People in a corridor should see from the front and from both sides that a delivery robot is running. This part is the luminous face of its front light.

- Datum: the drive axle for x (forward), and the floor.
- It sits flush in the front cover, a 3 mm wall that is upright up to 152 mm. In plan the wall has a front of 1,400 mm radius with its tip at x = 471, corners of 95 mm radius, and straight sides that stand 292.5 mm from the middle at the axle and draw in by 1.5 degrees each toward the front.
- The cover's window will be cut to suit the part.
- A rubber bumper fills the wall up to 72 mm.
- Light must show back to at least x = 250 on both sides.
- A flexible 8 W LED panel lies behind; its single diodes must not show.
- Knocks, and daily wiping.
- 200 a year.

The cover's wall is curved in plan but upright, so the lens bends one way only and can be made from a flat blank. I cut it by laser from 3 mm opal acrylic and drape it hot over a form. Cast sheet shrinks by up to 2% when it is first heated, 19 mm on this length, so it is heated flat and left to shrink before it is cut. A mould for a piece some 940 mm long isn't worth it at 200 a year. The opal sheet spreads the light of the diodes, and 3 mm makes it flush with the wall on both faces.

The strip lies between 99 and 141 mm above the floor, clear of the bumper below and of the cover's rounded top edge. It wraps round both corners and ends at about x = 230 on each side. In the middle of the front its lower edge steps up to 121 mm, which leaves a band 20 mm high. The corners are rounded, but for the two blunt ones where the step begins, 141 mm to each side of the middle. The lens is bonded in with 0.15 mm all round.

The model, in build123d:

```python
"""Head lens."""

import math
from functools import cache
from build123d import *

WALL = 3
HALF = 290  # side views are drawn through to 50 beyond this, on both sides
SLOT_Z = (160, 230)
APRON_PLAN, APRON_TAPER, APRON_ROUND = (471, 1400, 292.5, 95), 1.5, 8
HEAD_LENS = [(222, 99, 8), (236, 141, 16), (520, 141), (520, 99)]  # x, z, radius
HEAD_WAIST = [(160, 89), (98, 121, 30)]  # y, z, radius: the lens's lower edge steps up in the middle
LIDAR_X = 411


def sin(degrees):
    return math.sin(math.radians(degrees))


def cos(degrees):
    return math.cos(math.radians(degrees))


def tan(degrees):
    return math.tan(math.radians(degrees))


def outline(points):
    """A sketch through corners (x, y) or (x, y, radius)."""
    if sum(a[0] * b[1] - a[1] * b[0] for a, b in zip(points, points[1:] + points[:1])) < 0:
        points = points[::-1]
    with BuildSketch() as sketch:
        Polygon(*[p[:2] for p in points], align=None)
        for x, y, radius in (p for p in points if len(p) == 3):
            fillet(sketch.vertices().sort_by_distance((x, y))[0], radius)
    return sketch.sketch


def both_sides(points, axis=1):
    """Half an outline, closed by its mirror image in that coordinate."""
    return points + [tuple(-v if i == axis else v for i, v in enumerate(p)) for p in reversed(points)]


def grown(sketch, by):
    with BuildSketch() as wider:
        add(sketch)
        if by:
            offset(amount=by, kind=Kind.INTERSECTION)
    return wider.sketch


def prism(sketch, plane, start, end):
    """A sketch on a plane, drawn out along the plane's normal."""
    with BuildPart() as solid:
        with BuildSketch(plane.offset(start)):
            add(sketch)
        extrude(amount=end - start, dir=plane.z_dir)
    return solid.part


def across(sketch):
    """A side view (x, z), drawn through the whole width."""
    return prism(sketch, Plane.XZ, -HALF - 50, HALF + 50)


def corner_centre(plan, taper=0):
    tip, bow, half, radius = plan
    side = (half - (tip - bow) * tan(taper)) * cos(taper) - radius
    ahead = math.sqrt((bow - radius) ** 2 - side**2)
    return Vector(tip - bow + ahead * cos(taper) + side * sin(taper), side * cos(taper) - ahead * sin(taper))


def bowed(plan, inset, back, taper=0, turn=0):
    """A plan with a bowed end toward +x, round corners and sides that open by taper; it is cut square at x = back."""
    tip, bow, _, radius = plan
    centre = corner_centre(plan, taper)
    a = centre + (centre - Vector(tip - bow, 0)).normalized() * (radius - inset)
    b = centre + Vector(sin(taper), cos(taper)) * (radius - inset)
    c = Vector(back, b.Y + (b.X - back) * tan(taper))
    with BuildSketch() as sketch:
        with BuildLine():
            ThreePointArc((a.X, -a.Y), (tip - inset, 0), a)
            RadiusArc(a, b, inset - radius)
            Polyline(b, c, (c.X, -c.Y), (b.X, -b.Y))
            RadiusArc((b.X, -b.Y), (a.X, -a.Y), inset - radius)
        make_face()
    return sketch.sketch.rotate(Axis.Z, turn)


@cache
def apron_skin(inset):
    with BuildPart() as skin:
        add(prism(bowed(APRON_PLAN, inset, -150, APRON_TAPER), Plane.XY, -400, SLOT_Z[0] - inset))
        fillet(skin.edges().group_by(Axis.Z)[-1].sort_by(Axis.X)[1:], APRON_ROUND - inset)
    return skin.part


def wall_of(skin):
    """The formed sheet, before it is trimmed."""
    with BuildPart() as sheet:
        add(skin(0))
        add(skin(WALL), mode=Mode.SUBTRACT)
    return sheet.part


def head_window(gap):
    with BuildPart() as window:
        add(across(grown(outline(HEAD_LENS), gap)))
        add(prism(grown(outline(both_sides(HEAD_WAIST, 0)), -gap), Plane.YZ, LIDAR_X, 550), mode=Mode.SUBTRACT)
    return window.part


with BuildPart() as lens:
    add(wall_of(apron_skin))
    add(head_window(0), mode=Mode.INTERSECT)

result = lens.part
```
